Connect two rows of 18650 cells in series. Each row has four cells in parallel, and the rows stand opposite ways up, so one offers its positive ends and the other its negative ends in the same plane.

With the origin midway along the first row, the cells' centres are at x = ±9.75 and ±29.25, y = 0 and 19.5. The whole battery current, 25 A at most, passes from row to row. A thin sensing wire, 0.1 A, must be attached beyond the cells on the +x side. An insulating rim starts 43 mm from the middle there. The battery is sealed and dry. Each vehicle takes two links, so we need 6,000 a year.

Current crosses from one row to the other over the link's full width, so a thin sheet is enough. At 66.5 mm wide and 0.3 mm thick, the section is 20 mm² and carries 25 A at 1.25 A/mm². Copper keeps the loss and the heat low, and 0.3 mm can still be laser welded to the cell ends.

The blank is a plain rectangle, 66.5 x 29.5 mm, that reaches 4 to 5 mm past the outer cells' centres and so covers every weld. One tab, 6 mm wide, runs on to x = 42 for the sensing wire. Its end lies beyond the cells' edge, so that soldering heats them little, and stops 1 mm short of the rim.

The link is stamped flat in one stroke. Corners are rounded by 0.8 mm, so that they don't cut insulation.

CAD program (CadQuery, mm):

```python
"""Cell link."""

import cadquery as cq

CELL_PITCH = 19.5
STRIP_T = 0.3
STRIP_W = 10
TAB_W = 6
TAB_END = 41


def strip_outline(rows):
    """A strip over a row of four cells, or a link over two rows, with a solder tab at +x."""
    end, w, y = 1.5 * CELL_PITCH + 4, STRIP_W / 2, (rows - 1) * CELL_PITCH
    return [(-end, -w), (TAB_END + 1, -w), (TAB_END + 1, TAB_W - w), (end, TAB_W - w), (end, y + w), (-end, y + w)]


rows = 2

result = (
    cq.Workplane("XY")
    .polyline(strip_outline(rows))
    .close()
    .extrude(STRIP_T)
    .edges("|Z")
    .fillet(0.8)
)
```
